A fruit crusher lies across a tub on two parallel beams. This is one beam; 8,000 are needed a year.

Measured from the middle of its length:
- It rests on edges 400 mm apart, with at least 40 mm beyond each for a clamp.
- A bearing block, 21 mm wide, stands on top. Its three vertical M6 screws are at 0 and ±52 mm.
- Sleeves of 10 mm outside diameter come up round these screws from below and take their clamping force.
- Rubber feet are fixed underneath at ±138 mm with 4.8 mm tapping screws.
- Two cross members are welded to the inner side, from 81.5 to 113.3 mm on each side of the middle.
- Worst load: 530 N down at the middle.
- Used outdoors in juice and water. The ends take stock plugs.

A beam that is light, flat on top and easy to weld points to square steel tube. I use 1 inch S235 tube with a 1.5 mm wall, sawn, drilled in a jig and powder coated after welding.

At 504 mm it leaves 52 mm beyond each edge for a clamp. The 530 N load bends it with 530 × 400 / 4 = 53 N m. At the middle screw, where both walls are drilled, that gives about 76 MPa against a yield of 235.

The screw holes are 6.6 mm in the top wall and 10.4 mm in the bottom one. The sleeve passes the bottom wall and bears on the inside of the top wall, so tightening the screw can't flatten the tube. The feet need only 3.8 mm pilot holes in the bottom wall. All holes stay clear of the welds.

CAD program (FreeCAD, mm):

```python
"""Rail."""

import FreeCAD as App
import Part
from FreeCAD import Vector

TUBE, TUBE_WALL, TUBE_R = 25.4, 1.5, 2.5  # 1 inch square tube
RAIL_LEN = 504
FOOT_X = 138
FOOT_PILOT = 3.8
M6_CLEAR = 6.6
CRUSH_HOLE = 10.4
BLOCK_SCREW = 52

UP, DOWN = Vector(0, 0, 1), Vector(0, 0, -1)


def rounded_bar(side, radius):
    bar = Part.makeBox(
        RAIL_LEN, side, side, Vector(-RAIL_LEN / 2, -side / 2, -side / 2)
    )
    long_edges = [e for e in bar.Edges if e.BoundBox.XLength > RAIL_LEN / 2]
    return bar.makeFillet(radius, long_edges)


bore = rounded_bar(TUBE - 2 * TUBE_WALL, TUBE_R - TUBE_WALL)
rail = rounded_bar(TUBE, TUBE_R).cut(bore)

for x in (-BLOCK_SCREW, 0, BLOCK_SCREW):
    rail = rail.cut(Part.makeCylinder(M6_CLEAR / 2, TUBE, Vector(x, 0, 0), UP))
    rail = rail.cut(Part.makeCylinder(CRUSH_HOLE / 2, TUBE, Vector(x, 0, 0), DOWN))

for x in (-FOOT_X, FOOT_X):
    rail = rail.cut(Part.makeCylinder(FOOT_PILOT / 2, TUBE, Vector(x, 0, 0), DOWN))

result = rail
Part.show(result)
```
